An adjusting screw in a prosthetic knee must not creep under the shocks of walking, yet a fitter must still turn it by hand key. A liquid thread lock of medium strength holds its thread. This small ring adds some drag and closes the gap round the screw against dirt.

Take the mouth of the threaded boss as datum. The boss has an M10 × 1 internal thread and its end face leans 3°. The screw has a plain neck, 8.2 mm in diameter, that runs from 1 mm inside the mouth to 3.2 mm outside. When set, the screw goes up to 3 mm further in while the ring stays at the mouth.

There is no load on the ring but this friction. It meets sweat, grease and -10 to 50 °C. Two per knee make 3,000 a year.

The ring must grip two metal parts and let one of them slide, so it has to be a tough, slightly yielding plastic. PA6 suits that. With ears and a stepped skirt at 3,000 a year, it is injection moulded, parted under the ears.

The bore is 8.1 mm on the 8.2 mm neck, a light grip through which the screw can slide. The skirt is 9.3 mm across and enters the boss by 1 mm. The thread's crests stand at about 8.9 mm, so they bite some 0.2 mm into it and hold the ring.

Four ears, 11.2 mm across, reach over the 10 mm thread and stop the ring from being drawn in. They sit 0.3 mm off the mouth, which is what the 3° lean takes up at their radius.

The ring is 2.8 mm long. With the screw 3 mm further in, it still holds 0.7 mm of neck below the chamfer.

The part in CadQuery (millimetres):

```python
"""Collar. A nylon ring on the stance screw's neck. The crests of the boss's thread bite into its skirt, and four ears cover the mouth. z = 0 is the skirt's inner end, 1 mm inside the mouth, and z points out of the boss."""

import cadquery as cq

STANCE_NECK_D = 8.2
COLLAR_D, COLLAR_LENGTH = 9.9, 2.8
COLLAR_SKIRT_D, COLLAR_GRIP = 9.3, 0.1
EAR_D, EAR_WIDTH, EAR_T, EAR_Z = 11.2, 5.6, 0.7, 1.3


def turned(*points):
    """A round piece from its half section (radius, z)."""
    return cq.Workplane("XZ").polyline(points).close().revolve(360, (0, 0, 0), (0, 1, 0))


inner, skirt, r = (STANCE_NECK_D - COLLAR_GRIP) / 2, COLLAR_SKIRT_D / 2, COLLAR_D / 2

ear_plane = cq.Workplane("XY", origin=(0, 0, EAR_Z))
cross = (
    ear_plane.rect(2 * EAR_D, EAR_WIDTH).extrude(EAR_T)
    .union(ear_plane.rect(EAR_WIDTH, 2 * EAR_D).extrude(EAR_T))
)
ears = ear_plane.circle(EAR_D / 2).circle(inner + 0.2).extrude(EAR_T).intersect(cross)

collar = turned(
    (inner, 0),
    (skirt - 0.05, 0),
    (skirt, EAR_Z),
    (r, EAR_Z),
    (r - 0.04, COLLAR_LENGTH - 0.3),
    (r - 0.34, COLLAR_LENGTH),
    (inner, COLLAR_LENGTH),
).union(ears)

result = collar
```
